Under a small robot that slides over hard floors and 3 mm carpet, this cover closes the battery bay and holds the pack up on a foam pad, 4 mm thick, that wants squeezing by about a third. With the robot's centre and the underside of its base plate as datum, the plate is 10 mm above the floor, the pack's underside lies 1.6 mm up, and the bay's plastic rim, 1.4 mm thick, stands 1 mm down as a pentagon with flats 30 mm out and 9.4 mm corners, one of them at 90°, in an opening of the plate that is 0.2 mm larger all round; M2 threads level with the plate's underside wait 30 mm out at 18° and 162°. The pack weighs 55 g and is taken out after every show, and two covers are made a year.

It must be flat, smooth underneath and quick to remove. It is printed in ABS on its floor, with support only in the screw recesses.

The whole cover is 4 mm deep, which leaves 6 mm to the floor, twice the carpet's pile. A 2 mm chamfer round the lower edge lets it ride over folds instead of catching.

The floor is 2.8 mm thick. That leaves 1.6 + 4 - 2.8 = 2.8 mm for the foam, so the pad is squeezed by 30% and the pack can still swell a little. A recess 1.2 mm deep fits over the bay's rim with 0.2 mm a side and locates the cover, while a border 2.8 mm wide bears on the plate all round.

Two bosses reach up to the threads, so that tightening does not bend the floor. The screw heads are 1.6 mm high and lie in recesses of 1.8 mm, clear of the carpet.

The part in OpenSCAD (millimetres):

```openscad
/* Battery cover. Fits over the bay's rim and bears all round on the base plate; its underside lies on z = 0, 4 mm below the plate's. */

$fn = 100;  // a multiple of 2 * ARMS, so that the corners' arcs meet the flats
eps = 0.01;

ARMS = 5;
BEARINGS = [for (k = [0 : ARMS - 1]) -90 + 360 / ARMS * k];
M2_LOOSE = 2.4;
FRAME_Z = 10;
BAY_APOTHEM = 28.6;
BAY_WALL = 1.4;
BAY_CORNER = 8;
BAY_PLAY = 0.2;
COVER_Z = 6;
COVER_FLOOR = 2.8;
COVER_RIM = 2.8;
COVER_CHAMFER = 2;
COVER_SCREW_R = 30;
COVER_BOSS_D = 6;
COVER_SINK_D = 4.4;
COVER_SINK = 1.8;
CORNERS = [for (b = BEARINGS) b + 180 / ARMS];  // of the bay
COVER_CORNERS = [for (k = [1 : 2 : ARMS - 1]) CORNERS[k]];

function polar(r, bearing) = [r * cos(bearing), r * sin(bearing)];

COVER_SCREWS = [for (b = COVER_CORNERS) polar(COVER_SCREW_R, b)];

high = FRAME_Z - COVER_Z;

// The battery bay's inside, or a block so much outside it, chamfered at the bottom.
module bay(h, grown = 0, chamfer = 0) {
    r = BAY_CORNER + grown;
    hull()
        for (c = CORNERS)
            translate(polar((BAY_APOTHEM - BAY_CORNER) / cos(180 / ARMS), c)) {
                cylinder(r = r - chamfer, h = h);
                translate([0, 0, chamfer])
                    cylinder(r = r, h = h - chamfer);
            }
}

module cover() {
    difference() {
        union() {
            difference() {
                bay(high, BAY_WALL + BAY_PLAY + COVER_RIM, COVER_CHAMFER);  // rides over the carpet
                translate([0, 0, COVER_FLOOR])
                    bay(high, BAY_WALL + BAY_PLAY);
            }
            for (p = COVER_SCREWS)
                translate(p)
                    cylinder(d = COVER_BOSS_D, h = high);
        }
        for (p = COVER_SCREWS)
            translate([p[0], p[1], -eps]) {
                cylinder(d = M2_LOOSE, h = high + 2 * eps);
                cylinder(d = COVER_SINK_D, h = COVER_SINK + eps);
            }
    }
}

cover();
```
